- Turns one road wheel of a light robot. Annual need: 12,000.
- Datum: outer face of the gearbox's inner wall, measured outward along the axis.
- Plastic bearings, bore 2.2 mm: 0 to 1.95 and 10.2 to 13.0.
- Driving gear: acetal, bore 1.97 mm, from 2.1 to 10.05. It goes on first.
- Wheel hub: ABS, bore 1.77 mm from 20.8 to 29.0, opening to just over 2 mm inboard of 20.3. It is pressed on after the gearbox is closed, so the wheel's end must first pass the outer bearing.
- Gear and hub must not slip on the axle.
- Loads: 2.7 N at the wheel's middle, 25.5 mm out, with 1.9 N sideways at the floor, 24.5 mm below the axis; 0.21 N m if the wheel is held.
- Dry classrooms, greased bearings.

Both plastic parts need a knurl to carry 0.21 N m, and a rolled knurl raises the surface by 0.17 mm. On a 2 mm shaft that makes 2.17 mm, which would scarcely pass the 2.2 mm bearing. So the wheel's end is reduced to 1.8 mm from 20 mm outward, and its knurl reaches only 1.97 mm.

The axle is 29 mm long, with 0.3 mm chamfers to start it in the bores. The shape is left plain; the knurls are rolled afterwards at 3 to 9.5 mm and 21 to 28 mm.

At 12,000 a year, cutting wire and forming the reduced end in one blow wastes no metal, unlike turning. The bolt steel forms soft and is hardened later. Bending is modest: (2.7 × 13.9 + 1.9 × 24.5) N mm / 0.785 mm³ = 107 MPa at the outer bearing. A held wheel twists the thin end to 16 × 210 / (π × 1.8³) = 183 MPa, well within hardened steel. Plating keeps off rust.

CAD program (CadQuery, mm):

```python
"""Axle, drawn plain; straight knurls are rolled later under the gear and the wheel. z = 0 is its inner end."""

import cadquery as cq

AXLE_D, AXLE_L, AXLE_CHAMFER = 2, 29, 0.3
AXLE_NECK_D, AXLE_NECK_FROM = 1.8, 20  # the wheel's end is reduced, so that its knurl (1.97) passes the outer bearing
AXLE_PROFILE = [(0, 0), (AXLE_D / 2 - AXLE_CHAMFER, 0), (AXLE_D / 2, AXLE_CHAMFER), (AXLE_D / 2, AXLE_NECK_FROM), (AXLE_NECK_D / 2, AXLE_NECK_FROM + AXLE_CHAMFER),
                (AXLE_NECK_D / 2, AXLE_L - AXLE_CHAMFER), (AXLE_NECK_D / 2 - AXLE_CHAMFER, AXLE_L), (0, AXLE_L)]

axle = cq.Workplane("XZ").polyline(AXLE_PROFILE).close().revolve(360, (0, 0, 0), (0, 1, 0))

result = axle
```
